- Guides a suspension ribbon, 0.2 mm wide, through a meter's frame, and catches the moving coil in a knock. One at each end: 60,000 a year.
- Datum: the outer face of the frame's front arm, 2.8 mm thick there, glass-filled PBT, with a 3.1 mm round hole.
- On that face lie a wave washer (0.5 mm when fitted), a lever (0.3 mm) and a spring foot (0.2 mm), all with 4.2 mm eyes. The lever turns about 10° each way; the washer pushes the stack outward with 2 N.
- The lever's eye has a mouth 3.3 mm wide, through which the part beyond the journal slides in.
- The frame's rear arm carries only a spring foot, with no washer or lever. Its outer face lies 0.8 mm farther from the coil's middle than the front arm's, and its 3.1 mm hole has a counterbore for the journal, 4.2 mm across and 1.0 mm deep.
- The coil's end has a cup, 3.1 mm across, with its floor 5.6 mm inside the datum. It must turn freely, yet be caught within 0.3 mm.

One PA6 moulding does the work of rivet, bearing and buffer. A head 6 mm across and 1 mm thick holds the stack. Under it a journal 4.08 mm across gives the lever 0.06 mm of play all round, and its length of 1.0 mm sets the washer's squeeze.

The shank is a hexagon, 2.9 mm across flats, with its corners cut to 3.19 mm. Only the corners bite in the 3.1 mm hole, and they crush without splitting the glass-filled arm. The same 3.19 mm passes the lever's mouth.

Beyond the arm a 2.6 mm nose reaches into the cup, with 0.25 mm at the side and 0.3 mm at the end.

The bore is 1.4 mm through the head and most of the shank, and 1.0 mm in the nose, so the ribbon hangs free and the nose keeps a 0.8 mm wall.

The part in OpenSCAD (millimetres):

```openscad
// Bushing. z = 0 is the underside of the head, and +z points to the coil; the front arm's outer face, the brief's datum, lies at z = 1.0.

$fn = 96;

FORMER_H = 10;
COIL_T = 0.6;
FRONT_ROOM = 9.7;
HUB_Z = 12.5;
ARM_HOLE = 3.1;
PAD_WALL = 0.8;
PAD_Z = FORMER_H / 2 + COIL_T;
POCKET_H = 0.5;
NOSE_D = 2.6;
SHOCK_GAP = 0.3;
CUP_H = POCKET_H + PAD_WALL;
ANCHOR_T = 0.2;
LEVER_T = 0.3;
EYE_D = 4.2;
WAVE_H = 0.5;
SPRING_T = ANCHOR_T;
SPRING_Z = HUB_Z + WAVE_H + LEVER_T;
BUSH_HEAD_D = 6;
BUSH_HEAD_H = 1;
BUSH_BORE = 1.4;
NOSE_BORE = 1;
BUSH_AF = 2.9;
BUSH_GRIP = 0.09;
BUSH_Z = SPRING_Z + SPRING_T;

eps = 0.01;

// Rod with its top edge chamfered: c high, inset deep along the radius
module rod(d, h, c, inset) {
    hull() {
        cylinder(d = d, h = h - c);
        cylinder(d = d - 2 * inset, h = h);
    }
}

module head() {
    translate([0, 0, -BUSH_HEAD_H])
        cylinder(d = BUSH_HEAD_D, h = BUSH_HEAD_H);
}

// The journal's length sets the squeeze of the wave washer
module journal() {
    cylinder(r = EYE_D / 2 - 0.06, h = BUSH_Z - HUB_Z);
}

// The corners of a hexagon grip the round hole in the frame's arm, and crush without splitting it
module grip() {
    h = BUSH_Z - FRONT_ROOM;
    c = 0.12;
    intersection() {
        rod(BUSH_AF / cos(30), h, c, c / cos(30), $fn = 6);
        rod(ARM_HOLE + BUSH_GRIP, h, c, c);
    }
}

module nose() {
    rod(NOSE_D, BUSH_Z - PAD_Z - CUP_H - SHOCK_GAP, 0.1, 0.1);
}

module bore() {
    translate([0, 0, -BUSH_HEAD_H - eps]) {
        cylinder(d = BUSH_BORE, h = BUSH_HEAD_H + BUSH_Z - FRONT_ROOM - 0.5 + eps);
        cylinder(d = NOSE_BORE, h = BUSH_HEAD_H + BUSH_Z - PAD_Z - CUP_H - SHOCK_GAP + 2 * eps);
    }
}

difference() {
    union() {
        head();
        journal();
        grip();
        nose();
    }
    bore();
}
```
